Design the work table of a welding positioner. It turns about an axis, our datum, that is vertical while the table is level; a cradle tilts both up to 50° either way. The nearest stand is 735 mm away. Open frames up to 1.3 m across and 500 kg are clamped on it, resting near 600 mm radius.

Below, it sits on a 490 mm flange, with 3 mm of insulating laminate between, and a 149.7 mm centring plug of laminate. Eight M12 screws on 380 mm, from 22.5°, come through insulating collars 18 mm across. A copper current ring, 540 to 650 mm, hangs beneath on six M6 screws on 632 mm, from 15°.

Above, a chuck hub takes six M12 screws on 222 mm, from 15°. The chuck's case sits on 461 mm: M10 at 15, 75, 150, 220, 295 and 355°, and 10 mm dowels at 95 and 275°.

The table carries 350 A of welding return among spatter. 120 a year.

The frames set the diameter: 1,450 mm gives them an edge to spare and still passes the stand by 10 mm.

I laser-cut the disc from 20 mm S235 plate. A 500 kg frame resting evenly at 600 mm radius bends it over the flange's edge with 4,905 × 355 / (2π × 245) = 1,130 N mm per mm, or 17 MPa. Tilted 50°, with its centre 350 mm above the plate, it loads the low side cos 50° + 2 × 350 × sin 50° / 600 = 1.54 times as hard, which makes 26 MPa. Uneven support can multiply that and still be safe.

Eight radial slots, 22 mm wide, run from 389 to 671 mm radius, outside the chuck's body, and let clamps slide to suit each frame. The holes for the flange's M12 screws are 18.5 mm, so the collars fit and keep these screws off the live disc.

The mill scale stays on and is oiled, which saves painting a surface that clamps would scratch. It is dressed off under hub, case and copper ring, where metal must meet metal. Frames on scale would have a poor path for their 350 A, so the drawing also calls for bare steel on top from 550 to 650 mm radius, where they rest. This band is oiled against rust like the rest, and is wiped clean before a frame is clamped. The dowel holes are reamed through the chuck's own case.

CAD program (build123d, mm):

```python
"""Disc."""

import math
from build123d import *

PITCH = {3: 0.5, 4: 0.7, 5: 0.8, 6: 1, 8: 1.25, 10: 1.5, 12: 1.75, 16: 2}
TAP_DRILL = {3: 2.5, 4: 3.3, 5: 4.2, 6: 5, 8: 6.8, 10: 8.5, 12: 10.2, 16: 14}
CLEAR = {3: 3.4, 4: 4.5, 5: 5.5, 6: 6.6, 8: 9, 10: 11, 12: 13.5, 16: 17.5}
PRESS = 0.02  # a hole for a dowel or a bearing is so much under size
DOWN = (Align.CENTER, Align.CENTER, Align.MAX)
HERE = Location()
CENTRE = [(0, 0)]


def ring(count, d, start=0):
    return polar(d, [start + 360 * k / count for k in range(count)])


def polar(d, angles):
    return [(d / 2 * math.cos(math.radians(a)), d / 2 * math.sin(math.radians(a))) for a in angles]


def both(v, about=0):
    return about - v, about + v


def top(spots, z, frame=HERE):
    """Places on a face that looks up the frame's z."""
    return [frame * Pos(x, y, z) for x, y in spots]


def drill(places, d, depth):
    with Locations(*places):
        Cylinder(d / 2, depth, align=DOWN, mode=Mode.SUBTRACT)


def tap(places, m, depth, blind=True):
    """A thread; a blind one is drilled three pitches deeper."""
    drill(places, m, depth)
    if blind:
        drill(places, TAP_DRILL[m], depth + 3 * PITCH[m])


DISC_D = 1450
DISC_Z = (880, 900)
DISC_BOLTS, DISC_SLOT = ring(8, 380, 22.5), (400, 660, 22)  # clamping slots
DISC_BORE = 150
EARTH_SCREWS = ring(6, 632, 15)
COLLAR_D = 18
CHUCK = Rot(0, 0, 45)
CHUCK_BOLTS = ring(6, 222, 30)
KEY_TURN = 5
CHUCK_CASE_SCREWS, CHUCK_CASE_DOWELS = polar(461, (10, 70, 145, -145, -70, -10)), polar(461, both(90))  # the case's own angles; KEY_TURN turns them on the disc
CHUCK_CASE_AT = Rot(0, 0, KEY_TURN)

t = DISC_Z[1] - DISC_Z[0]
with BuildPart() as disc:  # its scale is dressed off under hub, chuck case and copper ring, and on top from 550 to 650 radius, where the frames rest
    with BuildSketch():
        Circle(DISC_D / 2)
        with PolarLocations((DISC_SLOT[0] + DISC_SLOT[1]) / 2, 8):
            SlotCenterToCenter(DISC_SLOT[1] - DISC_SLOT[0], DISC_SLOT[2], mode=Mode.SUBTRACT)
    extrude(amount=t)
    drill(top(CENTRE, t), DISC_BORE, t)
    drill(top(DISC_BOLTS, t), COLLAR_D + 0.5, t)
    drill(top(EARTH_SCREWS, t), CLEAR[6], t)
    tap(top(CHUCK_BOLTS, t, CHUCK), 12, t, blind=False)
    tap(top(CHUCK_CASE_SCREWS, t, CHUCK_CASE_AT), 10, t, blind=False)
    drill(top(CHUCK_CASE_DOWELS, t, CHUCK_CASE_AT), 10 - PRESS, t)

result = disc.part
```
